Ink mist and fingers must be kept off the screw and raceways of a 500 mm linear axis. The cover stands still while a saddle passes under and around it.

Datum: x from the channel's motor end, y from its middle, z from its underside.
- It rests at z 41 on the two end pieces, over x -11 to 0 and 500 to 512. Both have M3 threads at y ±14, at x -6 and 506.
- The motor-end piece steps up at x -11.
- The end pieces are relieved at their sides, outside y ±24.7, down to z 35.5.
- Between them the channel is 54 mm wide and its sides reach z 26. The 10 mm screw runs along its middle at z 20.
- The axis stands in a cabinet, and opening the door stops it.
- The saddle's flat top runs at z 35, its upright wings have inner faces at y ±28, and whatever it carries spans them at z 45.
- No support between the ends, and no contact with the saddle.
- It carries its own weight, and gets wiped with alcohol.
- 200 a year.

The span settles the shape. A flat 1 mm steel strip, 54 mm wide, would sag about 3.6 mm over 500 mm under its own weight. Folding a skirt down each side raises its second moment from 4.5 to about 100 mm⁴, and the sag falls to about 0.2 mm.

The skirts end at z 36, 1 mm above the saddle's top, and the outside width of 54 mm leaves 1 mm to each wing. The top face at z 42 stays 3 mm below whatever the saddle carries. A slot remains along each side for the saddle, so this is a shield, not a seal. The slot is 10 mm high, from the channel's sides at z 26 to the skirt, and there the cover misses the brief: a slim finger gets in, and the screw is only 22 mm inside. Deeper skirts would hit the saddle: even with no clearance over its top at z 35, the slot would be 9 mm high. The guard against the moving screw is therefore the door's interlock, which stops the axis when the door is opened, so the axis must never run with the cabinet's door open or its switch bypassed. With the door open, a finger can still touch the standing screw and raceways. The lead engineer has to choose: accept that, or lift the ban on contact and have bellows fixed to the saddle, which would cost some travel.

DC01 folds cleanly at an inside radius of 1 mm, and powder coat stands up to wiping. The cover is 522.5 mm long, from just short of the motor-end step to the far end's outer face. Four 3.4 mm holes take button screws, all at the ends, beyond the saddle's travel.

CAD program (build123d, mm):

```python
"""Module cover. x and y are the brief's; z = 0 is the underside of the top sheet, at the brief's z 41."""

from collections import namedtuple
from build123d import *

CLEAR = {3: 3.4, 4: 4.5, 5: 5.5, 6: 6.6}
Module = namedtuple("Module", "w length rail_h inner floor axis block_top saddle_top roof wing_top block_l saddle_l wing_x m row seats pegs end_screw pin lead cover_x cover_y sensor_x bumper")
WIDE = Module(w=54, length=500, rail_h=26, inner=35, floor=7, axis=20, block_top=28, saddle_top=35, roof=41, wing_top=45, block_l=60, saddle_l=50, wing_x=17, m=4, row=10,
              seats=(25, 115, 205, 295, 385, 475), pegs=(10, 150, 490), end_screw=(21, 6.5), pin=(22, 15), lead=10, cover_x=-10.5, cover_y=14, sensor_x=(25, 477), bumper=12)
END_T = 12
COVER_T = 1
COVER_SKIRT = 5
X = Vector(1, 0, 0)
Y = Vector(0, 1, 0)
Z = Vector(0, 0, 1)
CUT = Mode.SUBTRACT
STANDING = (Align.CENTER, Align.CENTER, Align.MIN)


def at(point, z=Z, x=None):
    return Location(Plane(origin=point, z_dir=z, x_dir=x))


def outline(plane, points):
    """A sketch through (u, v) or (u, v, corner radius)."""
    with BuildSketch(plane) as sketch:
        with BuildLine():
            Polyline(*[p[:2] for p in points], close=True)
        make_face()
        for p in points:
            if len(p) > 2 and p[2]:
                fillet(sketch.vertices().sort_by_distance((p[0], p[1], 0))[0], p[2])
    return sketch.sketch


def prism(axis, points, span, mode=Mode.ADD):
    """An outline in (y, z), (x, z) or (x, y), extruded over a span of X, Y or Z."""
    plane, way = {"X": (Plane.YZ.offset(span[0]), X), "Y": (Plane.XZ.offset(-span[0]), Y), "Z": (Plane.XY.offset(span[0]), Z)}[axis]
    extrude(outline(plane, points), amount=span[1] - span[0], dir=way, mode=mode)


def fold_section(path, t):
    """The section of a sheet that lies left of the path, bent at an inside radius of one thickness."""
    points = [Vector(*p) for p in path]
    ways = [(b - a).normalized() for a, b in zip(points, points[1:])]
    near, far = [], []
    for p, a, b in zip(points, ways[:1] + ways, ways + ways[-1:]):
        q, turn = p + Z.cross(a + b) * (t / (1 + a.dot(b))), a.cross(b).Z
        radii = (0, 0) if abs(turn) < 1e-6 else (2 * t, t) if turn > 0 else (t, 2 * t)
        near.append((p.X, p.Y, radii[0]))
        far.append((q.X, q.Y, radii[1]))
    return near + far[::-1]


def folded(axis, path, t, span):
    prism(axis, fold_section(path, t), span)


def rod(d, points, way, length, mode=Mode.ADD):
    with Locations(*[at(p, way) for p in points]):
        Cylinder(d / 2, length, align=STANDING, mode=mode)


def drill(d, points, way, depth):
    rod(d, points, way, depth, CUT)


def on_z(z, points):
    return [(*p, z) for p in points]


def cover_holes(s, x):
    return [(x, -s.cover_y), (x, s.cover_y)]


s = WIDE

half = s.w / 2
with BuildPart() as cover:
    folded("X", [(half, -COVER_SKIRT), (half, COVER_T), (-half, COVER_T), (-half, -COVER_SKIRT)], COVER_T, (s.cover_x, s.length + END_T))
    drill(CLEAR[3], on_z(0, cover_holes(s, -END_T / 2) + cover_holes(s, s.length + END_T / 2)), Z, COVER_T)

result = cover.part
```
